Needed: the side wall of a bench instrument's case, 195 mm high and 345 mm long. The same part must serve left and right.

- Datum: the wall's outer face and lower edge.
- Floor and lid are 2 mm steel sheets that slide in from the rear. Their edges lie 5.3 mm inside the outer face. The floor's underside is 2.5 mm above the lower edge; the lid's top is 2.5 mm below the upper edge.
- Front and back plates close the ends. Their fixing holes lie 6.4 mm in from the outer face and 8.4 mm from the upper and lower edges.
- Accessories of up to 1 kg hang outside on M3 screws, at heights of 78 and 177 mm, at places along the wall that vary.
- About 10 kg of other instruments stand on the lid.
- Salty splashes; painted surfaces.
- 800 a year.

Everything this wall must hold runs along its length, so one extruded section in 6063-T6 does it all. The bar is sawn to 345 mm and powder-coated, with no holes to drill. Turned end for end, it serves the other side.

The wall is 3 mm thick, with 10 mm deep rails along both edges. Their slots are 2.6 mm high; once wall and lid are coated, about 0.3 mm of play remains and the sheet still slides. The sheets reach 4.7 mm into the slots, ample for 10 kg.

Each rail has a 2.8 mm round port where the end plates' holes lie, and tapping screws cut their thread in it. Closed all round, the ports would need a die with two mandrels only 2.8 mm thick, which would soon bend or break. So a gap 1.8 mm wide opens each port to the rail's inner face; the port still grips the screw round 280 degrees. At 78 and 177 mm the wall thickens to 8 mm round a T-groove for M3 square nuts, so an accessory can hang anywhere along it. The groove's 5.8 mm width keeps a nut from turning.

CAD program (CadQuery, mm):

```python
"""Tall side. Its height runs along y from the lower edge and its length along z; the outer face is x = 0, and the inside lies toward -x."""

import cadquery as cq

MODULE_D = 370
BEZEL_D = 21
SHEET = 2
UV_H = 195
SIDE_Y = BEZEL_D + SHEET
SIDE_L = MODULE_D - SHEET - SIDE_Y
SIDE_WALL, RAIL_W, RAIL_H, SLOT_EDGE, SLOT_H, SLOT_IN = 3, 10, 12, 2.5, 2.6, 5  # coated, a slot leaves 0.3 of play
SIDE_PORT = (6.4, 8.4)  # screw ports, from the outer face and the edge
GROOVE_DOWN, UV_GROOVE, SEAM_DOWN = 18, 78, 9
FLOOR_TOP = SLOT_EDGE + SHEET


def bar(x0, x1, y0, y1):
    """A rectangular bar over the full length of the side."""
    return cq.Workplane("XY").moveTo(x0, y0).lineTo(x1, y0).lineTo(x1, y1).lineTo(x0, y1).close().extrude(SIDE_L)


def side(height):
    """An extruded wall with slots for floor and lid, two open screw ports, and T-grooves for M3 square nuts."""
    grooves = [height - GROOVE_DOWN, UV_GROOVE]
    ports = [SIDE_PORT[1], height - SIDE_PORT[1]]

    body = bar(-SIDE_WALL, 0, 0, height)
    for y in (0, height - RAIL_H):
        body = body.union(bar(-RAIL_W, 0, y, y + RAIL_H))
    for y in grooves:
        body = body.union(bar(-8, 0, y - 5.5, y + 6.5))

    for y in (FLOOR_TOP - SLOT_H, height - FLOOR_TOP):
        body = body.cut(bar(-RAIL_W, -SLOT_IN, y, y + SLOT_H))
    body = body.cut(bar(-0.6, 0, height - SEAM_DOWN - 0.6, height - SEAM_DOWN + 0.6))
    for y in grooves:
        body = body.cut(bar(-1.8, 0, y - 1.7, y + 1.7))
        body = body.cut(bar(-5.6, -1.8, y - 2.9, y + 2.9))
    for y in ports:
        body = body.cut(bar(-RAIL_W, -SIDE_PORT[0], y - 0.9, y + 0.9))  # opens the ports, so that the die needs no mandrels
    return body.cut(cq.Workplane("XY").pushPoints([(-SIDE_PORT[0], y) for y in ports]).circle(1.4).extrude(SIDE_L))


result = side(UV_H)
```
